At the foot of a robot's link arm a round opening gives access to the screws that hold the arm to its gear unit. This lid closes it.
- The opening is 276 mm across, in a flat machined seat of 314 mm, which is sunk 3 mm into the casting. A cast wall rises round the seat at 318 mm.
- The seat has six M6 threads, 10 mm deep, on a 295 mm circle. They are 60° apart, the first at 30° from the arm's long axis.
- Nothing inside stands above the seat.
- It keeps dirt, oil splashes and fingers out but needn't be watertight. It carries no load beyond a knock.
- It comes off only for service, with a hex key.
- The arm is painted, and the lid is in plain view.
- Yearly need: 400.

Nothing stands above the seat, so a flat disc does the job: 2 mm DC01 sheet, laser-cut with its holes in one go and painted. It needs no tooling and no bend.

The diameter is 312 mm. That covers the opening by 18 mm all round and leaves 1 mm to the machined edge of the sunk seat. The screw holes let the lid shift by 0.3 mm, so at least 0.7 mm remains, enough for paint. The six holes are 6.6 mm on the 295 mm circle. Each keeps 5 mm of sheet to the rim and 6 mm to the edge of the opening, so the screws clamp on solid metal.

At 2 mm the sheet leaves 8 mm of thread for a 10 mm screw. The pattern is regular, so the lid fits in any of six positions.

The model, in OpenSCAD:

```openscad
// Foot lid.

$fn = 96;

CLEAR_6 = 6.6;

FOOT_LID_D = 312;
LID_RIM = 18;
LID_SHEET = 2;

eps = 0.01;

// Places evenly on a pitch circle; they straddle the x axis.
module ring(circle, count) {
    for (k = [0 : count - 1])
        rotate([0, 0, 180 / count + 360 * k / count])
            translate([circle / 2, 0, 0])
                children();
}

module lid_ring(d) {
    ring(d - LID_RIM + 1, 6) children();
}

module plate(d) {
    difference() {
        cylinder(h = LID_SHEET, d = d, $fn = 360);
        lid_ring(d)
            translate([0, 0, -eps])
                cylinder(h = LID_SHEET + 2 * eps, d = CLEAR_6);
    }
}

plate(FOOT_LID_D);
```
